- Track on which a thigh cuff is set up and down, on a child's leg exoskeleton.
- Datum: height of the knee axis.
- Below it, the thigh link holds the rail in a groove 16 mm wide and 3 deep, from 7 to 54 mm down, with M6 threads at 16 and 45.
- Above it, a slider 34 mm long moves its middle from 10 to 72 mm up. The slider's slot is 16.1 wide and 15.3 deep, with a thumb screw to clamp it. Something must stop it at the top.
- Load: 430 N fore and aft at the cuff, 165 mm above the groove's upper edge and 74 inboard of the rail.
- The therapist should see the setting from the front.
- 300 a year.

The rail sticks up from its groove like a cantilever. At the groove's edge it bends under 430 × 0.165 = 71 N m, or 112 MPa, and twists under 32 N m, or 42 MPa. Combined, that is half of what 6061-T6 takes.

The section is nearly square, 15 × 15.94 mm. The 15.94 goes into the 16 mm groove closely, so the groove's walls take the fore-and-aft load. The two M6 screws, in 6.6 mm holes, hold the rail down against the twist.

I mill it from bar, 169 mm long, because both the slider and the groove need true faces. An M4 thread 92.5 mm above the knee axis takes a screw whose 7 mm head meets the slider at its top position. Ticks every 10 mm are engraved on the front.

The part in FreeCAD (millimetres):

```python
"""Cuff rail. X down from the height of the knee axis, Z forward: the ticks are on its front."""

import FreeCAD as App
import Part
from FreeCAD import Vector

PLUS_Y = Vector(0, 1, 0)
CLEARANCE = {3: 3.4, 4: 4.5, 5: 5.5, 6: 6.6, 8: 9.0}
INDEX_PITCH = 10
TICK_WIDTH, TICK_DEPTH = 1.2, 0.3
CUFF_RAIL_WIDTH = 15
CUFF_RAIL_DEPTH = 16
CUFF_RAIL_ENDS = (-115, 54)
CUFF_RAIL_SCREWS = (16, 45)
SLIDER_X = -12
SLIDER_LENGTH = 34
CUFF_RANGE = (-60, 2)


def holes(points, d, depth, way):
    """Round holes that start at the points and run along way."""
    return [Part.makeCylinder(d / 2, depth, Vector(*p), way) for p in points]


def block(x, y, z):
    """A box between two x, two y and two z."""
    return Part.makeBox(x[1] - x[0], y[1] - y[0], z[1] - z[0], Vector(x[0], y[0], z[0]))


def engrave(ticks, face):
    slots = []
    for start, end in ticks:
        a, b = Vector(*start, face), Vector(*end, face)
        along = (b - a).normalize() * (TICK_WIDTH / 2)
        across = Vector(-along.y, along.x, 0)
        outline = Part.Wire([
            Part.LineSegment(a - across, b - across).toShape(),
            Part.Arc(b - across, b + along, b + across).toShape(),
            Part.LineSegment(b + across, a + across).toShape(),
            Part.Arc(a + across, a - along, a - across).toShape(),
        ])
        slots.append(Part.Face(outline).extrude(Vector(0, 0, -TICK_DEPTH)))
    return slots


CUFF_STOP_X = SLIDER_X - SLIDER_LENGTH / 2 + CUFF_RANGE[0] - 3.5  # the head of an M4 screw ends the slider's way up
CUFF_RAIL_FACE = CUFF_RAIL_DEPTH / 2 - 0.03
CUFF_TICKS = [((x, -3), (x, 3)) for x in range(CUFF_RAIL_ENDS[0] + 10, 0, INDEX_PITCH)]

side = CUFF_RAIL_WIDTH / 2
rail = block(CUFF_RAIL_ENDS, (-side, side), (-CUFF_RAIL_FACE, CUFF_RAIL_FACE))
rail = rail.cut(holes([(x, -side, 0) for x in CUFF_RAIL_SCREWS], CLEARANCE[6], CUFF_RAIL_WIDTH, PLUS_Y))
rail = rail.cut(holes([(CUFF_STOP_X, -side, 0)], 4, CUFF_RAIL_WIDTH, PLUS_Y))
rail = rail.cut(engrave(CUFF_TICKS, CUFF_RAIL_FACE))

result = rail
Part.show(result)
```
